Upper housing half of a pneumatic gripper. Datum: centre of its lower joint face, z up.

- Piston: 33 mm bore. It stops at z 16 on a 16 mm pad; its crown is 29.6 mm across, and its full rim reaches z 14.2. The seal's lowest edge comes to z 3.7.
- Adapter on the top face, z 20.5: M4 screws at x ±12.5, y ±16.5, entering 10 mm; 20 mm spigot, 2 mm long; 4 mm pin at (14, 11), entering 4.2 mm.
- M5 air ports in that face, sealed by 5.5 × 1 O-rings: over the piston at (-14.8, 0), under it at (-15.4, 10.7). M5 hose ports for both in the left face.
- Lower housing: 32.93 mm spigot, 2.2 mm high; round it a 34 × 1 O-ring in a groove 36 mm across, which seals against the joint face; M4 screws at the same x and y, entering 7 mm; 3 mm dowel at (17, 11), projecting 3 mm.
- Name plate 25 × 9.5 × 0.5 mm, flush in front.
- Loads: 8 bar; 750 N on the stop.
- 1,000 a year.

The screws at y ±16.5 need 1.5 mm of metal outside their threads, which makes the block 40 mm square. At the front two the name plate's pocket thins this to 1.0 mm near z 11; the adapter's screws still have 5.5 mm of fully backed thread above z 15, and the lower screws end at z 7, under the thin place. It is milled from 7075-T6 bar, fine-bored, and hard-anodised because the seal slides on the bore.

One tapping drill goes right through each corner, threaded 11.2 mm deep from the top and 8.5 mm from below, so both sets of screws share four holes.

The 33 mm bore is 14.5 mm deep. A 30 mm recess goes 1.5 mm further for the crown, and the upper air port opens straight into it. Under the adapter's spigot hole only 2.0 mm of floor remains. The 750 N stop load bends it with about 60 N/mm² (3F/2πt² × 0.68), which 7075 carries.

Air for the underside runs down a 1.5 mm drilling to its hose port, then across at z 2.8. The top of that drilling is at 3.55, just below the seal's lowest edge.

CAD program (FreeCAD, mm):

```python
"""Cylinder. Origin: the middle of the joint face; the base is on top."""

import math

import FreeCAD as App
import Part
from FreeCAD import Vector

PITCH = {2.5: 0.45, 3: 0.5, 4: 0.7, 5: 0.8}
TAP_DRILL = {size: size - pitch for size, pitch in PITCH.items()}
EDGE = 0.3  # broken edges and the mouths of small holes
REAM_STOCK, REAM_RUN = 0.2, 0.6  # a blind dowel hole is drilled so much smaller and deeper
HOUSING, CORNER = 40, 2
CYLINDER_H = 20.5
SCREW_X = 12.5
SCREW_Y = 16.5
PLATE_L, PLATE_W, PLATE_T, PLATE_Z, PLATE_PLAY = 25, 9.5, 0.5, 11, 0.4
CLOCK_D = 3
CLOCK_AT = (17, 11)
CLOCK_IN_CYLINDER = 3.5
HOUSING_THREAD, MOUNT_THREAD = 8.5, 11.2  # both ends of four M4 holes; the adapter's screws go in 10
CENTRING_D, CENTRING_DEPTH = 20, 2.5  # 20 H7 for the adapter's spigot
DOWEL_D = 4
DOWEL_DEPTH = 4.2
DOWEL_AT = (14, 11)
AIR_D = 1.5
HOSE_A, HOSE_B = (-12, 14.5), (12, 4.1)  # y and height over the joint
HOSE_THREAD, HOSE_DRILL = 4.7, 5.9
AIR_B_Z = 2.8  # B enters under the lowest place of the piston's seal
AIR_END_X = -8.5  # both cross drillings end inside the bore
DIRECT_A, DIRECT_B = (-14.8, 0), (-15.4, 10.7)
DIRECT_THREAD, DIRECT_DRILL = 4, 5.2
RISER_AT = (-14.8, 11.2)  # the drilling from direct port B down to hose port B
PORT_SEAT_D = 7.5
PORT_SEAT_DEPTH = 0.8
BORE_D = 33
FLOOR_T = 6
BORE_LEAD_IN = 0.4
RECESS_D, RECESS_H = 30, 1.5  # in the floor, for the piston's crown; direct port A opens into it
BORE_DEPTH = CYLINDER_H - FLOOR_T
RECESS_TOP = BORE_DEPTH + RECESS_H
SCREW_PLACES = [(sx * SCREW_X, sy * SCREW_Y) for sx, sy in ((1, 1), (-1, 1), (-1, -1), (1, -1))]

# drilling directions from the joint, the base and the left side
UP, DOWN, RIGHT = Vector(0, 0, 1), Vector(0, 0, -1), Vector(1, 0, 0)


def chamfered_hole(diameter, depth, at, direction, width=EDGE, angle=90):
    """A flat-bottomed hole whose mouth is chamfered by the given width."""
    r, drop = diameter / 2, width / math.tan(math.radians(angle / 2))
    return [
        Part.makeCylinder(r, depth, at, direction),
        Part.makeCone(r + width, r, drop, at, direction),
    ]


def dowel_hole(diameter, depth, at, direction):
    """A blind hole that is drilled flat, chamfered, and reamed to H7 over the given depth."""
    drilled = (diameter - REAM_STOCK) / 2
    return chamfered_hole(diameter, depth, at, direction) + [
        Part.makeCylinder(drilled, depth + REAM_RUN, at, direction)
    ]


def housing_outline():
    h = HOUSING / 2
    c = h - CORNER
    points = [(c, -h), (h, -c), (h, c), (c, h), (-c, h), (-h, c), (-h, -c), (-c, -h)]
    points.append(points[0])
    return Part.Face(Part.makePolygon([Vector(x, y, 0) for x, y in points]))


def plate_outline():
    r = (PLATE_W + PLATE_PLAY) / 2
    end = (PLATE_L + PLATE_PLAY) / 2
    c = end - r
    y = -HOUSING / 2
    low, high = PLATE_Z - r, PLATE_Z + r
    edges = [
        Part.LineSegment(Vector(-c, y, low), Vector(c, y, low)).toShape(),
        Part.Arc(Vector(c, y, low), Vector(end, y, PLATE_Z), Vector(c, y, high)).toShape(),
        Part.LineSegment(Vector(c, y, high), Vector(-c, y, high)).toShape(),
        Part.Arc(Vector(-c, y, high), Vector(-end, y, PLATE_Z), Vector(-c, y, low)).toShape(),
    ]
    return Part.Face(Part.Wire(edges))


cylinder = housing_outline().extrude(Vector(0, 0, CYLINDER_H))
rims = [e for e in cylinder.Edges if abs(e.CenterOfMass.z - CYLINDER_H / 2) > 1]
cylinder = cylinder.makeChamfer(EDGE, rims)

# joint
joint = Vector(0, 0, 0)
cuts = chamfered_hole(BORE_D, BORE_DEPTH, joint, UP, BORE_LEAD_IN, 60)
cuts.append(Part.makeCylinder(RECESS_D / 2, RECESS_TOP, joint, UP))
cuts += dowel_hole(CLOCK_D, CLOCK_IN_CYLINDER, Vector(*CLOCK_AT, 0), UP)
for x, y in SCREW_PLACES:
    cuts.append(Part.makeCylinder(TAP_DRILL[4] / 2, CYLINDER_H, Vector(x, y, 0), UP))
    cuts += chamfered_hole(4, HOUSING_THREAD, Vector(x, y, 0), UP)

# base
cuts += chamfered_hole(CENTRING_D, CENTRING_DEPTH, Vector(0, 0, CYLINDER_H), DOWN)
for x, y in SCREW_PLACES:
    cuts += chamfered_hole(4, MOUNT_THREAD, Vector(x, y, CYLINDER_H), DOWN, EDGE / 2)
cuts += dowel_hole(DOWEL_D, DOWEL_DEPTH, Vector(*DOWEL_AT, CYLINDER_H), DOWN)
for x, y in (DIRECT_A, DIRECT_B):
    at = Vector(x, y, CYLINDER_H)
    cuts.append(Part.makeCylinder(PORT_SEAT_D / 2, PORT_SEAT_DEPTH, at, DOWN))
    cuts.append(Part.makeCylinder(2.5, DIRECT_THREAD, at, DOWN))
    cuts.append(Part.makeCylinder(TAP_DRILL[5] / 2, DIRECT_DRILL, at, DOWN))
cuts.append(Part.makeCylinder(AIR_D / 2, CYLINDER_H - HOSE_B[1], Vector(*RISER_AT, CYLINDER_H), DOWN))

# left
for y, z in (HOSE_A, HOSE_B):
    at = Vector(-HOUSING / 2, y, z)
    cuts += chamfered_hole(5, HOSE_THREAD, at, RIGHT)
    cuts.append(Part.makeCylinder(TAP_DRILL[5] / 2, HOSE_DRILL, at, RIGHT))
for y, z in (HOSE_A, (HOSE_B[0], AIR_B_Z)):
    cuts.append(Part.makeCylinder(AIR_D / 2, HOUSING / 2 + AIR_END_X, Vector(-HOUSING / 2, y, z), RIGHT))

# front
cuts.append(plate_outline().extrude(Vector(0, PLATE_T, 0)))

for tool in cuts:
    cylinder = cylinder.cut(tool)

result = cylinder.removeSplitter()
Part.show(result)
```
